The sails turn on a fixed axle made of two crossed strips. This is the upright one, 20,000 a year.

Measure along the axle from the front of its housing, forward positive. The level strip is 2 mm thick and fills the centre line from -2 forward; you have the centre line behind that. Working from the rear:

- an upright rib, in your plane, has a slot 7.1 mm high, from -12 to a closed end at -22;
- the housing's front, -2 to 0, has a hole 8.6 mm high;
- three discs with the same hole fill 0 to 6;
- the sails, 2 mm thick, turn on the last disc, from 4 on;
- a loose disc, 2 mm thick and 24 mm across, keeps them on. Its hole is 17.2 mm high.

All these discs go on from the tail. The sails need about 0.5 mm of end play. They weigh 0.1 N, and the hub may be pushed with 0.9 N. No glue, no metal.

A strip that grows wider in steps from tail to nose lets every disc slide on from behind and stop at its own place. It is 2 mm foam board, cut in one stroke, so the steps keep their distances.

The tail is 7.5 mm wide. It passes the 8.6 mm holes freely, squeezes into the rib's 7.1 mm slot, and ends at -22 against its closed end. From -3 the strip is 9 mm wide, and the housing and the discs grip it by 0.4 mm.

At 6 mm it steps out to 17 mm, which stops the last disc and lets the loose one float with 0.2 mm of play. At 8.5 mm begins a round nose 24 mm wide. Between 4 and 8.5 mm lie the sails and the loose disc, 4 mm together, so 0.5 mm of end play remains.

A slot 1.8 mm wide runs from the nose back to -2 and grips the level strip.

The part in CadQuery (millimetres):

```python
"""Upright axle."""

import cadquery as cq

T = 2
TIP_R = 0.6  # leads a tab in
GRIP = 0.2  # a slot is this much narrower than the board
UPRIGHT_W = 9
TAIL_EASE = 1.5
SEAT_AT = -3
UPRIGHT_TAIL = 22
NOSE_L = 9
DISC_D = 24
JOURNAL_D = 17
SPACERS = 2
END_PLAY = 0.5
JOURNAL_AT = SPACERS * T
RETAINER_AT = JOURNAL_AT + T + END_PLAY
NOSE_AT = RETAINER_AT + T


def slot(at, length):
    """A slot that grips a board of this thickness."""
    return cq.Workplane("XZ").center(*at).box(length, T - GRIP, 2 * T)


def axle_strip(width, tail, halved_from):
    """Tail, seat, step and round head; the step stops the journal, and with the head it keeps the end play."""
    strip = (
        cq.Workplane("XZ", origin=(0, T / 2, 0))
        .moveTo(NOSE_AT, -DISC_D / 2)
        .threePointArc((NOSE_AT + NOSE_L, 0), (NOSE_AT, DISC_D / 2))
        .close()
        .extrude(T)
    )
    for start, wide in ((-tail, width - TAIL_EASE), (SEAT_AT, width), (JOURNAL_AT + T, JOURNAL_D)):
        strip = strip.union(
            cq.Workplane("XZ")
            .center(start, 0)
            .box(NOSE_AT + T - start, wide, T, centered=(False, True, True))
            .edges("|Y")
            .fillet(TIP_R)
        )
    return strip.cut(slot((halved_from, 0), 2 * abs(halved_from + T)))


result = axle_strip(UPRIGHT_W, UPRIGHT_TAIL, halved_from=NOSE_AT + NOSE_L)
```
